This is the link between shoulder and elbow of a picking robot's arm. The two joints' axes are parallel and 427 mm apart. With the datum midway and z along the link, each joint offers a socket whose face is at z = ±137.5. The socket is 114 across outside, with a 100 H7 bore 11 deep. Twenty radial M4 screws come in through its wall, 5.25 mm behind the face, at 9° and every 18° from there. An elastic band covers them: it lies in a rebate at the socket's face, 9.5 wide and 1.5 deep, and the link's end keeps it from slipping off. A notch at 0° takes a 3 mm pin, in line at both ends.

The link bends under 135 N·m when the arm is stretched and under 250 when a brake grabs. Two 4 mm power strands and a thin signal lead pass inside. Stay within 130 mm diameter. It works outdoors in the wet, and we build 60 arms a year.

Strength is no problem here. At the 85 mm waist, with a 5.5 mm wall, 250 N·m gives 250,000 / 25,700 = 10 N/mm². The wall is what a sand casting needs to fill well, not what the load needs.

I cast it in A356, brought to T6 for the sake of its threads. At 60 a year a pattern and a core pay back, and a die would not. The tube narrows from 114 at the ends to 85 in the middle, which saves metal, and the core leaves ample room for the leads.

A spigot is milled on each end, 99.96 mm across. It is 10.7 long in an 11 mm socket, so the link seats on its shoulder alone and its length stays true. The spigot's wall is 7 mm, enough for the twenty M4 threads. One reamed hole at each end holds the 3 mm pin that sets the angle. The outside is painted.

The model, in build123d:

```python
"""Upper arm."""

from math import cos, radians, sin
from build123d import *

TAP_DRILL = {2.5: 2.05, 3: 2.5, 4: 3.3, 5: 4.2, 6: 5, 8: 6.8, 10: 8.5, 16: 14}
PRESS = 0.03
SPIGOT_SLIP = 0.04
LOW_HEAD = {3: (5.5, 2, 2), 4: (7, 2.8, 2.5)}
SHOULDER_Z = 147
UPPER_ARM = 427
FOREARM = 357
WRIST_Y = 141
LEAN, HANG, WRIST_RISE = 7.5, 29.5, 46.5  # upper arm from upright, forearm from plumb, J5 above level
SEAM_GAP = 0.5
SPIGOT_L = 11
REBATE_T = 1.5
LINK_SPIGOT_L = SPIGOT_L - 0.3  # a link seats on its shoulder alone, and its spigot stays off the socket's floor
SEAM_SCREW_Z = 5.25
SEAM_SINK = 0.1
PIN_D = 3
WEB_FRONT = 16
GEAR_SINK = 3
STACK_FRONT = -3.5
SEAT_T = 8
BRAKE_EAR = 3
POST_LOW = 18
POST_HIGH = 15
BOARD_T = 1.6
RING_T = 5
RING_GAP = 1.4
TUBE_TURN = 60
DISH = 2
BADGE_T = 0.8
CAN_D = 2


class Plug:
    """A keyed plug with a latch, and its right-angle socket: width, height, how far the plug stands out; and from the socket's mouth its body, first row of pins and end.
    Its holes in the board come in rows: how far behind the first row of pins, count, pitch, diameter."""

    def __init__(self, what, w, h, out, body, row, end, *rows):
        self.what, self.w, self.h, self.out, self.body, self.row, self.end, self.rows = what, w, h, out, body, row, end, rows
        self.latch, self.latch_w, self.latch_h = (0.3 * out, out + 0.4 * body), 0.4 * h, 1.35 * h


MEGA_FIT = Plug("Mega-Fit 2 x 4, 23 A a contact", 23.5, 12.6, 12, 14.8, 15.9, 22.7, (0, 4, 5.7, 1.8), (5.5, 4, 5.7, 1.8), (-7.3, 2, 17.1, 3))
MICRO_FIT = Plug("Micro-Fit 2 x 5, 7 A a contact", 19.2, 7.4, 8, 9.9, 8.9, 12.5, (0, 5, 3, 1), (3, 5, 3, 1), (-4.3, 2, 7.7, 3))
VH6, VH3 = [Plug(f"JST VH {ways}, 10 A a contact", 3.96 * ways, 8.5, 5, 11, 15, 15.6, (0, ways, 3.96, 1.7)) for ways in (6, 3)]
GH3, GH2 = [Plug(f"JST GH {ways}, 1 A a contact", w, 4.3, 3, 4.1, 4.3, 5) for ways, w in ((3, 7), (2, 5.8))]


class Lane:
    """A plug that lies along the rim, on top of a joint's board; x of its frame points into the plug, from its back.
    Its lead, of diameter d, runs straight and then bends down through a notch. A trunk has two such strands, one on the other."""

    def __init__(self, name, plug, angle, out, aside, d, run=0, strands=1):
        self.name, self.plug, self.d, self.run, self.strands = name, plug, d, run, strands
        self.at = Rot(0, 0, angle) * Pos(out, aside, BOARD_T) * Rot(0, 0, 90)
        self.bend = (2.6 + strands / 2) * d
        below = self.bend - plug.h / 2  # the bend's centre, from the board's top
        self.notch = [run + ((self.bend + s * strands * d / 2) ** 2 - (below - deep) ** 2) ** 0.5 + s for s, deep in ((-1, 0), (1, BOARD_T))]


class Joint:
    """Sizes of one size of joint. Its axis is z, with the output toward +z; its neck points along +x."""

    def __init__(self, **sizes):
        self.__dict__.update(sizes, sizes=sizes)
        self.mouth = self.out - SEAM_GAP
        self.flange_back = self.out - 7
        self.roller_front = self.flange_back - self.gear_screw + GEAR_SINK - 1
        self.roller_back = self.roller_front - self.roller_w
        self.spline_front = WEB_FRONT + self.spline_w
        self.shaft_tip = self.spline_front - self.tube_seal[2] - 0.5
        self.disc_front = self.roller_back - self.cup_boss
        self.stack_back = STACK_FRONT - self.stack
        self.seat_front = self.stack_back - self.winding - 4
        self.seat_back = self.seat_front - SEAT_T
        self.bearing_front = self.seat_front + 2  # of the rear rotor bearing
        self.board_front = self.seat_back - BRAKE_EAR - POST_LOW
        self.board_back = self.board_front - BOARD_T
        self.shaft_end = self.board_front + RING_GAP
        self.tube_seat = self.shaft_end + RING_T  # of the tube's bearing, clear of the motor ring's set screw
        self.tube_end = self.board_back - RING_GAP - RING_T
        self.retainer_front = self.board_back - POST_HIGH
        self.dish_floor = -self.cap + DISH + BADGE_T
        self.rebate_r = self.neck_r - REBATE_T
        self.seam_seat = self.rebate_r - SEAM_SINK - LOW_HEAD[self.seam_screw][1]
        self.seam_angles = [(k + 0.5) * 360 / self.seam_screws for k in range(self.seam_screws)]
        self.gear_dowel_z = self.spline_front - 1.5 - 4 * self.gear_screw
        self.trunk_d, self.lead_d = self.lanes["neck"].d, self.lanes["motor"].d


LARGE = Joint(
    name="Large", out=68, neck=76, cap=92, r=62, mouth_r=58, neck_r=57, blend=8, seam=-52, slant=18, cap_r=59.5, rim=9, dish_r=38,
    wall=5, spigot=100, seam_screw=4, seam_screws=20, cap_screw_l=12, seal=110, seal_w=6, floor=7, hub_flare=3, flat_x=48,
    spline=85, spline_w=10, spline_pilot=67, cup=63, cup_boss=3, gear_pcd=75, gear_screw=4, gear_screws=16, gear_screw_l=50,  # size 25 gear
    roller=85, roller_w=15, roller_race=63, roller_bore=25, out_pcd=36, out_screw=6, out_screw_l=35, disc=48, disc_t=8, dowel=5, dowel_hole=5.1, dowel_in=5, dowel_l=30, dowel_pcd=39, cup_screw_l=20,
    stator=85, stator_bore=50, stack=25, winding=4, shaft=25, bearing=37, shaft_bore=18, tube=15, tube_bore=12, tube_bearing=21,
    cam_seal=(28, 35, 4), tube_seal=(16, 22, 3), bearing_cap_pcd=50, poles=(2, 1.5), crown=15, slot=7.5,
    seat=106, seat_pcd=96, seat_screw=4, seat_screw_l=16, brake=76, lining=53, post_pcd=66, motor_ring=44.5, output_ring=35, board=106, lead_r=36, lead_angle=88, loop=14,
    lanes={"neck": Lane("Large trunk", MEGA_FIT, 60, 32, -8, 4, 15, 2), "neck signal": Lane("Large signal", GH3, 60, 48, -6, CAN_D),
           "tube": Lane("Large trunk", MEGA_FIT, 180, 32, -8, 4, 0, 2), "tube signal": Lane("Large signal", GH3, 180, 48, -6, CAN_D),
           "motor": Lane("Large motor", VH6, 300, 32.5, -4, 4), "brake": Lane("Large brake", GH2, 108, 47.5, -2, 1.5)})
SMALL = Joint(
    name="Small", out=59, neck=57, cap=82, r=43, mouth_r=40.5, neck_r=39.5, blend=8, seam=-33, slant=26, cap_r=39.5, rim=5, dish_r=29.5,
    wall=4, spigot=66, seam_screw=3, seam_screws=12, cap_screw_l=16, seal=74, seal_w=5, floor=6, hub_flare=0, flat_x=35,
    spline=60, spline_w=6.5, spline_pilot=48, cup=44, cup_boss=2.5, gear_pcd=54, gear_screw=3, gear_screws=12, gear_screw_l=40,  # size 17 gear
    roller=62, roller_w=12, roller_race=44, roller_bore=16, out_pcd=24, out_screw=4, out_screw_l=30, disc=33, disc_t=6, dowel=3, dowel_hole=3.1, dowel_in=3.5, dowel_l=24, dowel_pcd=26, cup_screw_l=16,
    stator=60, stator_bore=36, stack=13, winding=3, shaft=20, bearing=32, shaft_bore=13, tube=10, tube_bore=8, tube_bearing=15,
    cam_seal=(22, 28, 4), tube_seal=(11, 17, 4), bearing_cap_pcd=39, poles=(1.5, 1.28), crown=13.5, slot=4.6,
    seat=75, seat_pcd=68, seat_screw=3, seat_screw_l=14, brake=42, lining=35, post_pcd=50, motor_ring=35, output_ring=30, board=73, lead_r=26, lead_angle=98, loop=10,
    lanes={"neck": Lane("Small trunk", MICRO_FIT, 60, 25.2, -6.5, 2.6, 7, 2), "tube": Lane("Small trunk", MICRO_FIT, 180, 25.2, -6.5, 2.6, 0, 2),
           "motor": Lane("Small motor", VH3, 300, 24, -11, 3), "brake": Lane("Small brake", GH2, 108, 31.7, -2, 1.5)})
WRIST_FEED = Lane("Small trunk", MICRO_FIT, 180, 32, -8, SMALL.trunk_d, 0, 2)
ELBOW_JOINT = Joint(**LARGE.sizes | {"name": "Elbow", "lanes": {key: lane for key, lane in LARGE.lanes.items() if key != "tube signal"} | {"tube": WRIST_FEED}})
LARGE.kinds, SMALL.kinds = [LARGE, LARGE, ELBOW_JOINT], [SMALL] * 3
UPPER_Y = LARGE.out + LARGE.neck  # the upper arm stands this far before J1
FORE_Y = WRIST_Y - SMALL.out - SMALL.neck
ELBOW_DROP = LARGE.neck - FORE_Y  # from the forearm's centre line to its socket's face
TUBE_L, WAIST_R, LINK_WALL = UPPER_ARM - 2 * LARGE.neck, 42.5, 5.5
FOOT_H = SHOULDER_Z - LARGE.out
DECK_Z = 400
CUT = Mode.SUBTRACT


def polar(r, angle, z=0):
    return Vector(r * cos(radians(angle)), r * sin(radians(angle)), z)


def frame(origin, x, z):
    return Plane(origin, x_dir=x, z_dir=z).location


def broken(points):
    """A polygon whose corners (a, b, chamfer) are chamfered."""
    out = []
    for before, here, after in zip(points[-1:] + points[:-1], points, points[1:] + points[:1]):
        p = Vector(*here[:2])
        out += [p + (Vector(*q[:2]) - p).normalized() * here[2] for q in (before, after)] if len(here) > 2 else [p]
    return [(round(p.X, 4), round(p.Y, 4)) for p in out]


def outline(points, plane=Plane.XY):
    """A sketch through corners (a, b) or (a, b, radius)."""
    with BuildSketch(plane) as sketch:
        with BuildLine():
            Polyline(*[p[:2] for p in points], close=True)
        make_face()
        for radius in {p[2] for p in points if len(p) > 2}:
            spots = [Vector(*p[:2]) for p in points if p[2:] == (radius,)]
            fillet([v for v in sketch.vertices() if any((Vector(v) - s).length < 1e-4 for s in spots)], radius)
    return sketch.sketch


def turn(points, mode=Mode.ADD, at=Location()):
    """Revolves a half section (radius, z, chamfer) about the z axis of a frame."""
    plane = Plane(at)
    revolve(at * outline(broken(points), Plane.XZ), axis=Axis(plane.origin, plane.z_dir), mode=mode)


def ring(inner, outer, z0, z1, mode=Mode.ADD, at=Location()):
    turn([(inner / 2, z0), (outer / 2, z0), (outer / 2, z1), (inner / 2, z1)], mode, at)


class Holes:
    """A set of like holes. Each goes in along -z of its place: plain (d), tapped (m, to tap deep) or reamed, with a countersink or not.
    Blind holes end in the drill's point; a fine thread has its pitch."""

    def __init__(self, places, depth, d=None, m=None, tap=None, sink=None, ream=False, blind=False, pitch=None, on=Location()):
        self.places = [on * (p if isinstance(p, Location) else Pos(*p)) for p in places]
        self.depth, self.m, self.tap, self.sink, self.ream, self.pitch = depth, m, tap, sink, ream, pitch
        self.d, self.blind = d or (m - pitch if pitch else TAP_DRILL[m]), blind or bool(tap)


def drill(*sets):
    for holes in sets:
        r, core = (holes.m or holes.d) / 2, holes.d / 2
        mouth = [(holes.sink / 2, 1), (holes.sink / 2, 0), (r, r - holes.sink / 2)] if holes.sink else [(r, 1)]
        bottom = [(r, -holes.tap), (core, -holes.tap), (core, -holes.depth)] if holes.tap else [(r, -holes.depth)]
        with BuildPart() as tool:
            turn([(0, 1), *mouth, *bottom, (0, -holes.depth - 0.3 * holes.d * holes.blind)])
        add([place * Rot(0, 0, 30) * tool.part for place in holes.places], mode=CUT)


def top(z):
    return Pos(0, 0, z)


def under(z):
    """A face that looks toward -z; x stays."""
    return frame((0, 0, z), (1, 0, 0), (0, 0, -1))


def radial(r, angle, z):
    return frame(polar(r, angle, z), (0, 0, 1), polar(1, angle))


def spigot_holes(j, at):
    r = j.spigot / 2
    return [Holes([radial(r, a, SEAM_SCREW_Z) for a in j.seam_angles], 8, m=j.seam_screw, on=at), Holes([radial(r, 0, SEAM_SCREW_Z)], 8, d=PIN_D - PRESS, ream=True, on=at)]


def neck_frame(j):
    return frame((j.neck, 0, 0), (0, 0, 1), (-1, 0, 0))


FOOT_SEAM = under(FOOT_H)
TUBE_SEAMS = [under(-TUBE_L / 2), top(TUBE_L / 2)]
ELBOW_SEAM = top(-ELBOW_DROP)


def waisted(r_end, r_waist, half):
    """Points of the upper arm's outline, from band to band."""
    return [(r_end, -half), (r_waist + 0.52 * (r_end - r_waist), -0.6 * half), (r_waist, 0), (r_waist + 0.52 * (r_end - r_waist), 0.6 * half), (r_end, half)]


def upper_arm_body(room):
    """The waisted tube with its spigots, a little longer than the link; or the room inside it."""
    half, r = TUBE_L / 2, LARGE.neck_r
    curve = waisted(r - LINK_WALL - 3, WAIST_R - LINK_WALL, half - 16) if room else waisted(r, WAIST_R, half)
    end = [(LARGE.spigot / 2 - 7, -6), (LARGE.spigot / 2 - 7, 40), (0, 40)] if room else [(r, SPIGOT_L + 4), (0, SPIGOT_L + 4)]
    with BuildPart() as body:
        with BuildSketch(Plane.XZ) as section:
            with BuildLine():
                Spline(*curve)
                Polyline(curve[-1], *[(x, half + z) for x, z in end], *[(x, -half - z) for x, z in end[::-1]], curve[0])
            make_face()
            if room:
                fillet(section.vertices().group_by(Axis.X)[-1], 8)
        revolve(axis=Axis.Z)
    return body.part


def cut_spigot(j, at):
    r = (j.spigot - SPIGOT_SLIP) / 2
    turn([(0, LINK_SPIGOT_L), (r, LINK_SPIGOT_L, 0.8), (r, 0.1), (j.neck_r + 4, 0.1), (j.neck_r + 4, SPIGOT_L + 8), (0, SPIGOT_L + 8)], CUT, at)
    ring(2 * r, 2 * j.neck_r + 8, 0, 0.1, CUT, at)


def rising(angle):
    return Vector(cos(radians(angle)), 0, sin(radians(angle)))


Y = Vector(0, 1, 0)
Z = Vector(0, 0, 1)
UP_ARM, DOWN_FORE, WRIST_WAY, TOOL_WAY = rising(90 - LEAN), rising(HANG - 90), rising(WRIST_RISE), rising(WRIST_RISE - 90)
SHOULDER = Vector(0, 0, DECK_Z + SHOULDER_Z)
ELBOW = SHOULDER + UP_ARM * UPPER_ARM
WRIST = ELBOW + DOWN_FORE * FOREARM
HAND = WRIST - Y * WRIST_Y + WRIST_WAY * (SMALL.out + SMALL.neck)
FOOT_AT = top(DECK_Z)
FORE_AT = frame(ELBOW - Y * FORE_Y, DOWN_FORE, Y)
LARGE.housings = [frame(SHOULDER, -Y, -Z), frame(SHOULDER - Y * UPPER_Y, UP_ARM, Y), frame(ELBOW - Y * UPPER_Y, -UP_ARM, Y)]
SMALL.housings = [frame(WRIST - Y * FORE_Y, -DOWN_FORE, -Y), frame(WRIST - Y * WRIST_Y, Y, WRIST_WAY), frame(HAND, -WRIST_WAY, TOOL_WAY)]
LARGE.seams = [FOOT_AT * FOOT_SEAM, *[at * neck_frame(LARGE) for at in LARGE.housings], FORE_AT * ELBOW_SEAM]
SMALL.seams = [*[at * neck_frame(SMALL) for at in SMALL.housings], SMALL.housings[2] * top(SMALL.out)]
LARGE.outputs = [LARGE.seams[k] * top(-LARGE.out) for k in (0, 1, 4)]
SMALL.outputs = [SMALL.seams[k] * top(-SMALL.out) for k in (1, 2, 3)]
for size in (LARGE, SMALL):
    size.boards, size.tubes = [at * under(size.board_front) for at in size.housings], [at * Rot(0, 0, TUBE_TURN) for at in size.housings]

with BuildPart() as arm:
    add(upper_arm_body(False))
    add(upper_arm_body(True), mode=CUT)
    for seam in TUBE_SEAMS:
        cut_spigot(LARGE, seam)
        drill(*spigot_holes(LARGE, seam))

result = arm.part
```
